One wrist gearbox of our robot must shift sideways to fit and tension its belt. Design the carrier between gearbox and motor plate.

Origin: the gearbox's axis; x points along the shift, away from the forearm's axis.

- Gearbox: 60 mm pilot, 3 long, and four M6 threads on a 70 circle, the first 25° from x.
- Motor plate: flat, with a 75 × 67 opening round the shaft, turned −20° from x and centred at x −4.7, y 0. It may be tapped for M8 beside that.
- A fixed 6 mm pin stands 6 proud of the plate at x −62, y 60, for a tensioning screw to push on.
- Neighbours: another drive beyond y −45, and an 84 mm round housing centred at x −107, y −27.

Shift: 12 inward to slip the belt on, 2 outward to tighten. The belt pulls 400 N a strand, 14° off x. Dry, purged room; 200 a year.

Two strands pull 2 × 400 × cos 14° = 780 N along the shift, which a flat plate carries easily. So the slide is 6 mm S235, laser-cut with all its openings and zinc plated against rust.

A 60.3 hole takes the pilot and four 6.6 holes the gearbox screws. Two slots, 9 wide and 23 long, give the 14 mm of travel. They lie on opposite sides of the shaft, so their M8 screws clamp the plate across the gearbox.

The outline follows the screws and stays clear of both neighbours, even fully inward. A lug at y 60 is tapped M4 through its edge, over 9 mm. The jack screw in it pushes on the pin and draws the belt taut before the M8 screws are locked.

The part in CadQuery (millimetres):

```python
"""Reducer slide. Here the shift runs at 20° from x, so the brief's axes are turned by 20°; z runs from the gearbox to the motor plate."""

import math
import cadquery as cq

CLEAR = {6: 6.6, 8: 9}

PLANET_PILOT = 60
PLANET_CIRCLE = 70
SLIDE_T, SLIDE_ANGLE, SLIDE_TRAVEL = 6, 20, (-12, 2)  # inward to fit a belt, outward to tension it
SLIDE_POINTS = [(49, -17), (-51, 28)]
JACK_SCREW = 4
JACK_ASIDE, JACK_LUG = 60, (-46, -37)  # along the shift and so far aside: the ends of the lug

# Corners (along the shift, aside, radius)
SLIDE_OUTLINE = [(13, -43, 11), (65, -42, 9), (40, 23, 11), (-24, 55, 11), (JACK_LUG[1], 55, 1), (JACK_LUG[1], 65, 2),
                 (JACK_LUG[0], 65, 2), (JACK_LUG[0], 55, 1), (-53, 55, 4), (-42, -23, 11)]


def slide_blank():
    """The plate with its lug, with the shift along x."""
    blank = cq.Workplane("XY").polyline([(u, w) for u, w, _ in SLIDE_OUTLINE]).close().extrude(SLIDE_T)
    for u, w, radius in SLIDE_OUTLINE:
        blank = blank.edges("|Z").edges(cq.selectors.NearestToPointSelector((u, w, SLIDE_T / 2))).fillet(radius)
    return blank


def jack_tap():
    """Through the lug, with a lead-in."""
    r, depth = JACK_SCREW / 2, JACK_LUG[1] - JACK_LUG[0] + 1
    return (
        cq.Workplane("XY", origin=(JACK_LUG[1], JACK_ASIDE, SLIDE_T / 2))
        .polyline([(0, 0), (0, r + 0.3), (-0.3, r), (-depth, r), (-depth, 0)])
        .close()
        .revolve(360, (0, 0, 0), (1, 0, 0))
    )


# The slots run opposite to the slide's travel
middle = -sum(SLIDE_TRAVEL) / 2
shift = math.radians(SLIDE_ANGLE)
slot_centres = [(x + middle * math.cos(shift), y + middle * math.sin(shift)) for x, y in SLIDE_POINTS]
slots = (
    cq.Workplane("XY")
    .pushPoints(slot_centres)
    .slot2D(SLIDE_TRAVEL[1] - SLIDE_TRAVEL[0] + CLEAR[8], CLEAR[8], SLIDE_ANGLE)
    .extrude(SLIDE_T)
)

pilot = cq.Workplane("XY").circle((PLANET_PILOT + 0.3) / 2).extrude(SLIDE_T)
planet_holes = cq.Workplane("XY").polarArray(PLANET_CIRCLE / 2, 45, 360, 4).circle(CLEAR[6] / 2).extrude(SLIDE_T)

result = (
    slide_blank()
    .cut(jack_tap())
    .rotate((0, 0, 0), (0, 0, 1), SLIDE_ANGLE)
    .cut(pilot)
    .cut(planet_holes)
    .cut(slots)
)
```
